- Main side member of a six-wheel machine's welded base. Datum: x from the centre axle, z from the rail's mid-height.
- Bearing blocks clamp on both side faces, 25 mm apart. Their bosses are 32 mm, with M5 bolts 23 mm either side of the axle.
- Centre axle: x 0, z -3, fixed. End axles: z 0, sliding between x 345.5 and 348.5 at each end to tension chains.
- Gearbox: M5 bolts at x ±62, z -3. Chain cams: M5 at x ±306, z 6.5. These bolts pass through 8 mm crush sleeves.
- Welded neighbours: floor pan at z -25; mast brace on top at z 25; cross tubes inside; bumper posts outside, the end ones reaching x ±475.
- Room: x ±525.
- Load: 290 N at an end axle, with the rail held at the centre.
- Indoor use; 4 a year.

The pan and brace set a height of 50 mm and the blocks a width of 25, so this is 50 x 25 mm box tube in 6061-T6, which welds well. It is sawn to 950 mm to reach the outer edges of the end posts.

The axle openings go through both walls in one set-up, so that the two bearings of an axle line up. A jig that locates in them places the bolt holes. The end openings are slots 32.1 mm high with 3 mm of travel, and their bolt holes are opened to 8.5 mm so that the bolts can move with the blocks. The centre opening is a round hole. Gearbox and cam bolts get 8.1 mm holes for their sleeves. Nothing uses the 5.1 mm hole 13 mm below each cam bolt. It is too small for a sleeve, so it cannot stand in for the cam bolt's hole, and should be left out.

The centre opening takes most of the side walls. The 3 mm top and bottom walls, 47 mm apart, must carry the bending: 290 N x 346 mm / (47 x 75 mm²) = 28 MPa. That leaves ample room for knocks.

CAD program (build123d, mm):

```python
"""Side rail. Along x, its side faces across z; y points up, and is the brief's z. The end slots let the bearing blocks slide to tension the chains."""

from build123d import *

TUBE_W, TUBE_H = 25, 50
WALL = 3
TUBE_R = 1
CRUSH_SLEEVE = 8  # faced to its tube's measured width, it keeps a through bolt from flattening the tube
CLEAR = {3: 3.4, 4: 4.5, 5: 5.5, 6: 6.6}
FRAME_L = 950
AXLE_PITCH = 346
DROP = 3
BLOCK_BOSS = 32
BLOCK_BOLT = 23
BLOCK_SLIDE, SLOT_PITCH, CAM_HOLE, CAM_X, CAM_Z = 1.5, AXLE_PITCH + 1, 5.1, 40, 6.5
CASE_BOLTS = ((62, 0), (66, 29))  # gearbox bolts, from the centre axle: the first pair goes through the rail, the second does not


def tube_section(width, height, wall):
    with BuildSketch() as section:
        RectangleRounded(width, height, TUBE_R)
        Rectangle(width - 2 * wall, height - 2 * wall, mode=Mode.SUBTRACT)
    return section.sketch


SLEEVE_HOLE = CRUSH_SLEEVE + 0.1

with BuildPart() as rail:
    extrude(Plane.YZ * tube_section(TUBE_H, TUBE_W, WALL), FRAME_L / 2, both=True)
    with BuildSketch():
        with GridLocations(2 * SLOT_PITCH, 0, 2, 1):
            SlotCenterToCenter(2 * BLOCK_SLIDE, BLOCK_BOSS + 0.1)
            with GridLocations(2 * BLOCK_BOLT, 0, 2, 1):
                Circle(CLEAR[5] / 2 + BLOCK_SLIDE)
        for z, hole in ((CAM_Z, SLEEVE_HOLE), (-CAM_Z, CAM_HOLE)):
            with Locations((0, z)), GridLocations(2 * (AXLE_PITCH - CAM_X), 0, 2, 1):
                Circle(hole / 2)
        with Locations((0, -DROP)):
            Circle(BLOCK_BOSS / 2 + 0.05)
            with GridLocations(2 * BLOCK_BOLT, 0, 2, 1):
                Circle(CLEAR[5] / 2)
            with GridLocations(2 * CASE_BOLTS[0][0], 0, 2, 1):
                Circle(SLEEVE_HOLE / 2)
    extrude(amount=TUBE_W, both=True, mode=Mode.SUBTRACT)

result = rail.part
```
